All plugs of a splash-proof desktop robot enter through one panel at the rear of its base. Seen from outside, from the panel's centre, the casting has a recess of 72.8 × 50.8 mm with 6.4 mm corners, M3 threads at (±31.5, ±20.5) and a 61 × 37 mm window. Round the window, a rebate of 69 × 45 mm, 0.5 mm deep, holds a foam gasket that seals against the panel's back. The panel carries:
- a mains inlet at (17, 0), body 23.6 mm, M3 screws at (26.5, −12) and (7.5, 12);
- an upright rocker switch at (−6.5, 8), body 12.7 × 19 mm, whose barbs catch 1.5 mm behind the face;
- three round sockets with a 0.6 mm flat on the right: 9 mm at (−6.5, −11.5), and 8 mm at (−23.5, 10.5) and (−23.5, −10.5).

Each unit brings its own flat seal or O-ring, and people plug and unplug by hand; 2,400 a year.

The switch settles the thickness: its barbs catch behind a 1.5 mm edge, so the panel is 1.5 mm sheet. The seals need flat, smooth faces, and a plain laser-cut blank with no bends gives them. Aluminium 5052-H32 doesn't rust at the cut edges and takes the same paint as the base. Paint all over would leave the panel without a sure earth, though, and a loose mains wire could make it live. So only the front and the edges are painted, and the back is masked and stays bare. The base's designer is asked to keep the floor of the 72.8 × 50.8 mm recess free of paint too: the four screws then press the panel metal to metal onto the earthed base. Each robot's earth test must show no more than 0.1 Ω from the inlet's earth pin to the panel.

The outline is 72 × 50 mm with 6 mm corners, which leaves 0.4 mm all round in the recess. Four 3.4 mm holes take the fixing screws, with at least 2.2 mm of metal outside them.

Body cut-outs are 0.2 to 0.4 mm over size: 24 mm for the inlet, 12.9 × 19.2 mm for the switch, 8.2 and 9.2 mm for the sockets. The socket holes are D-shaped, so a socket can't turn when its nut is tightened or a plug is twisted. Between the switch and the inlet 5 mm of sheet remains, enough to stay flat under the seals.

CAD program (build123d, mm):

```python
"""Connector panel."""

from collections import namedtuple
from build123d import *

CLEARANCE = {3: 3.4, 4: 4.5, 5: 5.5}
PANEL_W = 72
PANEL_H = 50
PANEL_T = 1.5
PANEL_R = 6
PANEL_SCREWS = [(i * 31.5, k * 20.5) for i in (1, -1) for k in (1, -1)]
INLET = (17, 0)
INLET_D = 23.6
INLET_SCREWS = [(9.5, -12), (-9.5, 12)]
MAINS_SWITCH = (-6.5, 8)
SWITCH_BODY = (19, 12.7)
PanelSocket = namedtuple("PanelSocket", "at d pitch poles")
PANEL_SOCKETS = {"Stop socket": PanelSocket((-6.5, -11.5), 9, 0.6, 9), "IO socket": PanelSocket((-23.5, 10.5), 8, 0.5, 8), "Network socket": PanelSocket((-23.5, -10.5), 8, 0.5, 4)}
SOCKET_FLAT = 0.6


def flatted(d):
    """Section of a panel socket's neck: the flat keeps it from turning."""
    return Face(Wire.make_circle(d / 2)).split(Plane.YZ.offset(d / 2 - SOCKET_FLAT), Keep.BOTTOM)


with BuildPart() as panel:
    with BuildSketch():
        RectangleRounded(PANEL_W, PANEL_H, PANEL_R)
        with Locations(INLET):  # D-size cut-out
            Circle(INLET_D / 2 + 0.2, mode=Mode.SUBTRACT)
            with Locations(*INLET_SCREWS):
                Circle(CLEARANCE[3] / 2, mode=Mode.SUBTRACT)
        with Locations(MAINS_SWITCH):  # 19 x 13 rocker
            Rectangle(*(size + 0.2 for size in SWITCH_BODY), rotation=90, mode=Mode.SUBTRACT)
        for socket in PANEL_SOCKETS.values():
            add(Pos(*socket.at) * flatted(socket.d + 0.2), mode=Mode.SUBTRACT)
        with Locations(*PANEL_SCREWS):
            Circle(CLEARANCE[3] / 2, mode=Mode.SUBTRACT)
    extrude(amount=PANEL_T)  # paint front and edges only: the back, at z = 0, stays bare and earths the panel on the base

result = panel.part
```
